A floor robot's wheel swings on an arm. This plate closes the belly ahead of the wheel and carries the arm. Seen from below, front up, x runs right and y forward from the body's centre; heights are above the floor.

- The opening's corners (x, y), with 0.2 mm of clearance already taken off: 76, 19; 98.3, 19; 98.3, 31; 144.7, 31.3; 139.1, 50.6; 130.3, 70.2; 124, 70; 121, 64; 76, 64. The two at x 76 are rounded to a radius of 8 mm, the one at 130.3, 70.2 to 3 mm and the one at 124, 70 to 2 mm.
- The belly is 10 mm up, and rises 10 mm between radius 141 and 163.6. Within 25 mm of x 101, y 84 it bulges down to 8 mm.
- Screw posts for 2.6 × 10 mm thread-forming screws, 18 mm up: 81, 26; 93, 59.3; 128, 65; 139.6, 37.
- The arm's eye spans x 99.5 to 120.2 on a 3 mm pin, knurled at its inboard end, at y 51, height 18. It pulls with up to 25 N.
- At full drop the arm's 28 mm round motor collar, same span, has its axis at y 39.7, height 32.3. It must stop there.
- 60,000 a year.

One ABS moulding does three jobs: cover, hinge and end stop. Its 2.8 mm skin follows the belly, so nothing catches on rugs.

Two lugs, each 2.9 mm thick at the pin, stand either side of the arm's eye, with at least 0.2 mm of play on each side. They hold the wheel in line without pinching it. Even if one lug took the whole 25 N, the pin would press on it with only 25 / (3 × 2.9) = 2.9 MPa. The holes are 2.99 mm, so the pin sits snugly, and its knurl bites into the inner lug and keeps it from creeping out. A single side pin in the mould forms both, which keeps them in line.

Beside the outer lug a small block rises to 18.3 mm, exactly where the collar arrives at full drop.

Four bosses reach up to the posts. The screw heads sink about 3 mm into the belly, clear of the floor.

The part in CadQuery (millimetres):

```python
"""Right wheel plate, as seen from below. Closes the belly ahead of a wheel, and carries the arm's pivot and its outer stop.
It is drawn belly up: z runs toward the floor, which lies at 96, so a height above the floor is 96 - z."""

import math
import cadquery as cq

WALL = 2.8
DRAFT = 0.7
CLEAR = 2.9
HEAD_SEAT = 5.4
SEAM = 26.2  # top shell meets chassis
BELLY = 86
GROUND = 96  # where the floor is in use
R_BODY, R_RIM, RIM_Z, R_FLAT = 164.2, 163.6, 76, 141
TYRE_W = 20
TYRE_X = 109.5
CASE_X = 120.2  # inboard face of the gear case
PIVOT = (51, 78)
PIVOT_BORE = 2.99
PIVOT_ON_ARM = (-3, 18)
ARM_ANGLE = 29
COLLAR_R = 14
WHEEL_SLOT = (98.3, 121), (-44.5, 31)  # opening for the tyre: x, y
PLATE_X, PLATE_Y, PLATE_R, PLATE_SEAT = 76, (19, 64), 148, 78
PLATE_SCREWS = [(81, 26), (93, 59.3), (128, 65), (139.6, 37)]
BRUSH_X = 101
BRUSH_Y = 84
DOME_Z = 88


def polar(radius, angle):
    return radius * math.cos(math.radians(angle)), radius * math.sin(math.radians(angle))


def outline(*corners):
    """A sketch through corners (x, y) or (x, y, corner radius)."""
    points = [c[:2] for c in corners]
    sketch = cq.Sketch().polygon(points + points[:1])
    for x, y, radius in (c for c in corners if len(c) > 2):
        sketch = sketch.reset().vertices(cq.selectors.NearestToPointSelector((x, y, 0))).fillet(radius)
    return sketch.reset()


def about(half, middle=0):
    return middle - half, middle + half


def block(xs, ys, z0, z1, draft=DRAFT):
    """A rectangle at z0, drawn to z1; it narrows on the way."""
    plane = cq.Plane((sum(xs) / 2, sum(ys) / 2, z0), (1, 0, 0), (0, 0, z1 - z0))
    return cq.Workplane(plane).rect(xs[1] - xs[0], ys[1] - ys[0]).extrude(abs(z1 - z0), taper=draft)


def boss(places, d, z0, z1, draft=DRAFT):
    """Round posts of diameter d at z0."""
    high = abs(z1 - z0)
    tip = d / 2 - high * math.tan(math.radians(draft))
    post = cq.Solid.makeCone(d / 2, tip, high, cq.Vector(0, 0, z0), cq.Vector(0, 0, z1 - z0))
    return cq.Workplane("XY").pushPoints(places).eachpoint(lambda loc: post.moved(loc))


def belly_z(x, y):
    """The belly's z behind the front ramp."""
    return BELLY - max(math.hypot(x, y) - R_FLAT, 0) * (BELLY - RIM_Z) / (R_RIM - R_FLAT)


def skin(t=0):
    """The underside and flanks, t inside their outer face."""
    body = (
        cq.Workplane("XZ")
        .polyline([(0, SEAM - t), (R_BODY - t, SEAM - t), (R_RIM - t, RIM_Z - 0.65 * t), (R_FLAT - 0.2 * t, BELLY - t), (0, BELLY - t)])
        .close()
        .revolve(360, (0, 0, 0), (0, 1, 0))
    )
    # dome under the side brush
    dome = (
        cq.Workplane("XZ", origin=(BRUSH_X, BRUSH_Y, 0))
        .placeSketch(outline((0, 77.5 - t), (33 - t, 77.5 - t), (25.5 - t / 2, DOME_Z - t, 16 - t), (0, DOME_Z - t)))
        .revolve(360, (0, 0, 0), (0, 1, 0))
    )
    return body.union(dome)


def plate_blank():
    """The right wheel plate's outline, drawn toward the floor: three convex parts that overlap, so its inner corners stay sharp."""
    y0, y1 = PLATE_Y
    (x0, _), (_, front) = WHEEL_SLOT
    a, b, c = (polar(PLATE_R, angle) for angle in (12.2, 20, 28.3))
    inner = (x0 - (a[0] - x0) / 5, front - (a[1] - front) / 5)  # on the front edge of the wheel slot, carried inboard
    parts = [
        outline((PLATE_X, y0, 8), (x0, y0), (x0, y1), (PLATE_X, y1, 8)),
        outline(inner, a, b, (127, y1), (inner[0], y1)),
        outline((111, 44), a, b, (*c, 3), (124, 70, 2)),
    ]
    z0 = PLATE_SEAT - 4
    blank = None
    for part in parts:
        solid = cq.Workplane("XY", origin=(0, 0, z0)).placeSketch(part).extrude(GROUND - z0, taper=0.5)
        blank = blank.union(solid) if blank else solid
    return blank


def plate_screw_z(place):
    return round(belly_z(*place) - 3.2, 1)


c, s = polar(1, ARM_ANGLE)
u, v = PIVOT_ON_ARM
stop_y, stop_z = PIVOT[0] + u * c - v * s, PIVOT[1] - u * s - v * c

# screw posts, pivot lugs and the arm's outer stop
y, z = PIVOT
fittings = block((CASE_X - 3, CASE_X - 0.5), about(3, stop_y), BELLY, stop_z + COLLAR_R)
fittings = fittings.union(boss(PLATE_SCREWS, 8, BELLY + 1, PLATE_SEAT + 2))
fittings = fittings.union(boss(PLATE_SCREWS, 6.4, BELLY, PLATE_SEAT))
for xs in ((TYRE_X - TYRE_W / 2 - 3.2, TYRE_X - TYRE_W / 2 - 0.15), (CASE_X + 0.15, CASE_X + 3.2)):
    lug = (
        cq.Workplane("YZ")
        .placeSketch(outline((y - 3.5, BELLY), (y - 3.1, z - 3.1, 3), (y + 3.1, z - 3.1, 3), (y + 3.5, BELLY)))
        .extrude(200)
        .intersect(block(xs, about(200), BELLY, z - 4, 0.6))
    )
    fittings = fittings.union(lug)
fittings = fittings.intersect(skin(0.6))

plate = skin().cut(skin(WALL)).union(fittings).intersect(plate_blank())
for place in PLATE_SCREWS:
    plate = plate.cut(boss([place], HEAD_SEAT, plate_screw_z(place), GROUND, -DRAFT))
plate = plate.cut(boss(PLATE_SCREWS, CLEAR, PLATE_SEAT, BELLY, -0.6))
plate = plate.cut(
    cq.Workplane("YZ", origin=(PLATE_X + 20, *PIVOT)).circle(PIVOT_BORE / 2).extrude(CASE_X + 4 - (PLATE_X + 20))
)

result = plate
```
